Background: a camera mount has dovetail slides that are clamped by hand. A small piece between clamp bolt and slide must press the slide home. Heights are from the channel floor, distances from the slide's edge.
- Slide: vertical edge 1 mm high, then a 45° flank leaning inward, 3 mm high. The opposite flank is fixed.
- M4 bolt from outside, square to the edge, axis 2.5 mm high, pushing with up to 500 N.
- The slide must be drawn down onto the floor, not lifted, and must hold 64 N along the channel.
- A slide entering endwise must push the piece back by itself.
- Room: 12.4 mm along the slide, 3.9 mm outward, 8 mm up and 1.5 mm below the floor, where there are also 3.1 mm inward under the slide, in a pocket milled with a 3 mm cutter.
- Outdoor use in dry weather.
- Two per mount, 60,000 a year.

Pushing on a 45° flank makes an upward reaction on the wedge about equal to the bolt's push. If nothing held the wedge down, it would climb instead of pressing the slide. So its back has a saddle, 4 mm wide and 1.5 mm deep, that catches under the bolt's tip. The bolt then takes the lift: 500 / (4 × 1.5) = 83 MPa, which zinc bears.

The flank force is about 700 N on each side. With friction of 0.15 the two flanks alone hold 210 N, three times what is asked.

Die-cast zinc suits such a small shape in this number, and nickel plating protects it. The wedge is 12 mm long with 1.5 mm corners that match the milled pocket. Ramps of 20° over the last 2 mm at each end turn an entering slide's push into a backward movement. A thin foot reaches under the slide.

The model, in OpenSCAD:

```openscad
// Wedge.

$fn = 96;

WEDGE_L = 12;
WEDGE_BACK = 2;
WEDGE_SCREW_Z = 2.5;
WEDGE_FOOT = 3.9;
WEDGE_HEEL = 3.5;

eps = 0.01;

screw_z = WEDGE_SCREW_Z;

foot = screw_z - WEDGE_FOOT;

module wedge() {
    rotate([90, 0, 0])
        linear_extrude(14, center = true)
            polygon([
                [WEDGE_HEEL, 5.1], [0.5, 5.2], [-2.8, 5.1], [-2.8, 3.8],
                [0.2, 0.8], [0.2, -0.1], [-2.8, -0.2], [-2.8, foot + 0.1],
                [0.5, foot], [WEDGE_HEEL, foot + 0.1]
            ]);
}

module plan() {
    translate([(WEDGE_HEEL - 2.8) / 2, 0, -4])
        linear_extrude(10)
            offset(r = 1.5)
                offset(delta = -1.5)
                    square([WEDGE_HEEL + 2.8, WEDGE_L], center = true);
}

module slot() {
    hull()
        for (z = [screw_z, screw_z + 8])
            translate([WEDGE_BACK, 0, z])
                rotate([0, 90, 0])
                    cylinder(d = 4.04, h = WEDGE_HEEL - WEDGE_BACK + eps);
}

module ramp_profile() {
    polygon([[-9, 0], [0.45, 0], [0.45, 1.5], [-9, 10.95]]);
}

// on these ramps the entering slide pushes it back
module ramp() {
    translate([0, WEDGE_L / 2, 0])
        rotate([90, 0, 0])
            hull() {
                translate([0, 0, -eps])
                    linear_extrude(eps)
                        ramp_profile();
                translate([0, 0, 2 - eps])
                    linear_extrude(eps)
                        offset(delta = -2 * tan(20))
                            ramp_profile();
            }
}

difference() {
    intersection() {
        wedge();
        plan();
    }
    slot();
    ramp();
    mirror([0, 1, 0]) ramp();
}
```
